The wearer of a prosthetic leg sets its vacuum pump with this part, by feel and often with wet hands, turning a switch through 150° in clicks of 30°. Above and below the floor of a 29.6 mm round recess in the pump's cover, the interfaces are a 6.3 mm hole on the axis, an O-ring of 6 mm bore in the top 1.8 mm of that hole, and a 3.2 mm spindle with a flat 1 mm from its axis, facing the chosen mark on the cover, that ends 0.9 mm above the floor; the switch body begins 4.7 mm below. The pump is rated IP67, and 1,000 are needed yearly.

A finger must find the setting without looking, so a bar grip crosses the disc almost from rim to rim and stands about 3 mm above it at the middle. A 1 mm groove near one end of the bar is the pointer.

The disc is 27.6 mm across, 1 mm clear of the recess all round, and runs 0.3 mm above its floor. A 6 mm hub passes through the O-ring, which seals on it as it turns. The hub is 4.4 mm long and ends 0.6 mm above the switch. Its end is bevelled, to enter the ring without cutting it.

The bore has the spindle's flat and is 0.1 mm wider across than the spindle. Along it run three pointed ribs, 0.1 mm high and 0.3 mm wide at the foot, one of them on the flat. The spindle crushes each by half its height, so the dial presses on and needs no screw. It bottoms on the spindle's end, which sets the gap under the disc. A plain bore 0.08 mm tighter than the spindle would be too tight: 0.08 mm is 2.6% of its 3.12 mm, and most of it would stretch the hub for good, where PC-ABS bears about 0.5% for years without cracking. Should the ribs slip under a hard twist, the flat's edges stop the dial after 2.3°, which is little in a click of 30°.

It is moulded in PC-ABS and painted. The grip's sides lean 8°, which frees them from the mould.

CAD program (CadQuery, mm):

```python
"""Dial. z = 0 is the disc's underside, 0.3 mm above the recess's floor; the pointer and the bore's flat lie toward +y."""

import cadquery as cq

DIAL_D = 27.6
DIAL_T = 2.3
GRIP_W = 3.6
GRIP_H = 3.2
HUB_D = 6
HUB_L = 4.4
SPINDLE_D = 3.2
SPINDLE_FLAT = 1
BORE_PLAY = 0.05  # all round the spindle
RIB_H = 0.1
RIB_W = 0.3
ON_FLOOR = (True, True, False)


def spindle(length, grow=0.0):
    flat = cq.Workplane(origin=(0, SPINDLE_FLAT + grow, 0)).box(SPINDLE_D + 1, SPINDLE_D, length, centered=(True, False, False))
    return cq.Workplane().circle(SPINDLE_D / 2 + grow).extrude(length).cut(flat)


def bore(length):
    """Clear of the spindle but for three pointed ribs, which it crushes by half; a tight bore would crack the hub in time."""
    body = spindle(length, BORE_PLAY)
    for turn, reach in (90, SPINDLE_FLAT), (210, SPINDLE_D / 2), (330, SPINDLE_D / 2):
        wall = reach + BORE_PLAY
        rib = (  # drawn to twice its height, so that it runs into the wall
            cq.Workplane()
            .polyline([(wall - RIB_H, 0), (wall + RIB_H, -RIB_W), (wall + RIB_H, RIB_W)])
            .close()
            .extrude(length)
            .rotate((0, 0, 0), (0, 0, 1), turn)
        )
        body = body.cut(rib)
    return body


disc = (
    cq.Workplane("XZ")
    .moveTo(0, -HUB_L)
    .lineTo(HUB_D / 2 - 0.5, -HUB_L)
    .lineTo(HUB_D / 2, 0.8 - HUB_L)
    .lineTo(HUB_D / 2, 0)
    .lineTo(DIAL_D / 2, 0)
    .lineTo(DIAL_D / 2 - 0.1, DIAL_T - 0.9)
    .lineTo(DIAL_D / 2 - 1, DIAL_T - 0.3)
    .radiusArc((0, DIAL_T), -280)
    .close()
    .revolve(360, (0, 0), (0, 1))
)

grip_side = (
    cq.Workplane("YZ")
    .moveTo(-DIAL_D / 2, 0)
    .lineTo(-DIAL_D / 2, DIAL_T + 0.4)
    .radiusArc((DIAL_D / 2, DIAL_T + 0.4), 35)
    .lineTo(DIAL_D / 2, 0)
    .close()
    .extrude(GRIP_W, both=True)
)
grip = (
    cq.Workplane("XY", origin=(0, 0, 1))
    .slot2D(DIAL_D - 1, GRIP_W + 0.6, 90)
    .extrude(DIAL_T + GRIP_H, taper=8)
    .intersect(grip_side)
)

pointer = cq.Workplane(origin=(0, DIAL_D / 2 - 4, DIAL_T + 0.6)).box(1, 7, GRIP_H, centered=ON_FLOOR)

result = disc.union(grip).cut(pointer).cut(bore(HUB_L + 0.6).translate((0, 0, -HUB_L)))
```
